A floating pool robot looks ahead with two 60 GHz radar sensors behind its sloping bow. Please design the pane that covers them.

Datum: the bow's skin at the centre of the opening; x across, u aft, h up, in mm. The skin is an arc through (u, h) = (-23.5, -17.7), (0, 0) and (17, 8.3), the same all across. The recess for the pane measures 105.5 x 27.5 in plan, with corners of 12.75 and upright sides. Its ledge follows the same arc, moved 1.75 down and 0.5 aft, and leaves a 99 x 21 opening.

The sensor lenses are 7 across, at x ±26, u 13, h -4.2, and look level forward. The pane must hide them, keep splashes out and not stand proud of the skin. It lives in full sun and chlorinated spray. We need 20,000 a year.

The pane has to be opaque to the eye and clear to radar, so I use pigmented polycarbonate, injection moulded. It must be a UV-stabilised grade, because plain polycarbonate yellows and turns brittle in full sun.

Thickness is set by the wave. At 60 GHz it is 5 mm long in air and about 3 mm in polycarbonate (5 / 1.67). Half of that, 1.5 mm, makes the reflections from the two faces cancel for a beam that meets the pane squarely. The level beam meets this slope at a slant, so the loss still has to be measured.

Both faces follow the bow's arc, which keeps the thickness near 1.5 mm everywhere. In a recess 1.75 deep the outer face then lies 0.25 mm below the skin, where a knock misses its edge.

In plan it is 105 x 27 mm with 12.5 mm corners. That leaves 0.25 mm all round, and a 3 mm border on the ledge for a continuous bond that keeps water out.

The model, in OpenSCAD:

```openscad
// Sensor window. The brief's datum lies at x = 0, y = -230.5, z = 165.7; y points aft and z up.

$fn = 96;

LENGTH = 500;  // over the bumper; an "inset" is measured in from this outline
DECK_Z = 174;
CHAMFER_ARC = [[-4, 148], [19.5, 165.7], [36.5, DECK_Z]];  // inset, height
WINDOW_W = 105;
WINDOW_L = 27;
WINDOW_Y = -230.5;
WINDOW_R = 12.5;
WINDOW_SINK = 0.25;
WINDOW_T = 1.5;

eps = 1;

// Centre of the circle through three points
function arc_centre(a, b, c) =
    let (
        d = 2 * (a.x * (b.y - c.y) + b.x * (c.y - a.y) + c.x * (a.y - b.y)),
        aa = a * a,
        bb = b * b,
        cc = c * c
    )
    [
        (aa * (b.y - c.y) + bb * (c.y - a.y) + cc * (a.y - b.y)) / d,
        (aa * (c.x - b.x) + bb * (a.x - c.x) + cc * (b.x - a.x)) / d
    ];

// Points from the first to the last of three points on an arc
function three_point_arc(p, steps = 64) =
    let (
        m = arc_centre(p[0], p[1], p[2]),
        r = norm(p[0] - m),
        start = atan2(p[0].y - m.y, p[0].x - m.x),
        end = atan2(p[2].y - m.y, p[2].x - m.x)
    )
    [for (i = [0:steps])
        let (t = start + (end - start) * i / steps)
        m + r * [cos(t), sin(t)]];

// A level rectangle with corners r
module plan(w, l, r) {
    offset(r = r)
        square([w - 2 * r, l - 2 * r], center = true);
}

// The curved slope along the front rim, depth under the skin; solid as far down as height back
module deck_form(depth, back = 135) {
    arc = [for (p = CHAMFER_ARC) p + [0.3 * depth, -depth]];
    translate([0, -LENGTH / 2, 0])
        rotate([90, 0, 90])
            linear_extrude(height = WINDOW_W + 2 * eps, center = true)
                polygon(concat(
                    three_point_arc(arc),
                    [[arc[2].x, back], [arc[0].x, back]]
                ));
}

module window() {
    difference() {
        intersection() {
            translate([0, WINDOW_Y, 150])
                linear_extrude(height = 30)
                    plan(WINDOW_W, WINDOW_L, WINDOW_R);
            deck_form(WINDOW_SINK);
        }
        deck_form(WINDOW_SINK + WINDOW_T);
    }
}

window();
```
